Background: a servo motor hangs with its rear end down under a vehicle, and its brake and sensor board need a cover. Depths are from the joint face of the plate that it closes against.

- Plate: 92 mm across, 4 mm thick, with four M2.5 through threads on an 86.6 mm circle at 64°, 124°, 244° and 304°.
- A lip on the plate, 77.9 mm across, stands 2.5 mm into the cover. A 78 × 1.5 O-ring goes round it.
- The board is 76 mm across. Its screw heads reach a depth of 24.6 mm.
- The cover may be 40 mm deep at most, and no screw may stand below it.
- It comes off to reach the board.
- Floor-washing water splashes it from below.
- 400 a year.

Water comes from below, so the floor has no holes and all four screws stand outside the seal. That sets the wall: 92 mm outside and 78 mm inside leave 7 mm, enough for 2.9 mm holes along its full height.

The cap is 27 mm deep with a 2 mm floor, which clears the board's screw heads by 0.4 mm. The M2.5 × 28 screws pass 24 mm of wall and fill the plate's 4 mm of thread. Their heads lie in notches of the rim, 3 mm high, so nothing stands below the cap.

At the joint the bore opens to 82 mm for 1.2 mm. This seat squeezes the 1.5 mm O-ring by a fifth, while the metal faces meet and set the squeeze. The cap is turned from 6061 bar, its notches and holes are milled, and it is tumbled.

The part in FreeCAD (millimetres):

```python
"""Cap, with its open end up: z = 0 is its underside, and the joint face lies at z = 27."""

import math
import FreeCAD as App
import Part
from FreeCAD import Vector

CLEAR = {2.5: 2.9, 3: 3.4, 4: 4.5, 5: 5.5, 8: 9}  # clearance holes, ISO 273
SEAT_DEPTH = 1.2
SEAT_WIDTH = 2
Z_PLATE = 27
CAP_D, CAP_PCD, NOTCH_W, NOTCH_H = 92, 86.6, 6, 3
CAP_TURN, CAP_SPREAD = 4, 60  # the screws stand in two opposite pairs: their turn from the y axis, and the angle within each
CAP_BORE = 78
CAP_FLOOR = 2
EDGE = 0.4


def polar(radius, angle):
    return radius * math.cos(math.radians(angle)), radius * math.sin(math.radians(angle))


CAP_ANGLES = [CAP_TURN + side + way * CAP_SPREAD / 2 for side in (90, 270) for way in (-1, 1)]
CAP_SCREWS_AT = [polar(CAP_PCD / 2, angle) for angle in CAP_ANGLES]


def half_section():
    outer, bore = CAP_D / 2, CAP_BORE / 2
    seat, z_seat = bore + SEAT_WIDTH, Z_PLATE - SEAT_DEPTH
    points = [
        (0, 0),
        (outer - EDGE, 0),
        (outer, EDGE),
        (outer, Z_PLATE - EDGE),
        (outer - EDGE, Z_PLATE),
        (seat + EDGE, Z_PLATE),
        (seat, Z_PLATE - EDGE),
        (seat, z_seat),
        (bore + EDGE, z_seat),
        (bore, z_seat - EDGE),
        (bore, CAP_FLOOR),
        (0, CAP_FLOOR),
        (0, 0),
    ]
    return Part.Face(Part.makePolygon([Vector(r, 0, z) for r, z in points]))


def notch(angle):
    """Notch with a round inner end about the screw, open to the outside."""
    start, end, half = CAP_PCD / 2, CAP_PCD / 2 + NOTCH_W, NOTCH_W / 2
    a, b = Vector(start, half, 0), Vector(start, -half, 0)
    c, d = Vector(end, -half, 0), Vector(end, half, 0)
    profile = Part.Wire([
        Part.Arc(a, Vector(start - half, 0, 0), b).toShape(),
        Part.LineSegment(b, c).toShape(),
        Part.LineSegment(c, d).toShape(),
        Part.LineSegment(d, a).toShape(),
    ])
    solid = Part.Face(profile).extrude(Vector(0, 0, NOTCH_H))
    return solid.rotated(Vector(0, 0, 0), Vector(0, 0, 1), angle)


cap = half_section().revolve(Vector(0, 0, 0), Vector(0, 0, 1), 360)
for x, y in CAP_SCREWS_AT:
    cap = cap.cut(Part.makeCylinder(CLEAR[2.5] / 2, Z_PLATE + 2, Vector(x, y, -1)))
# the screws' heads lie in notches of the rim
for angle in CAP_ANGLES:
    cap = cap.cut(notch(angle))

result = cap.removeSplitter()
Part.show(result)
```
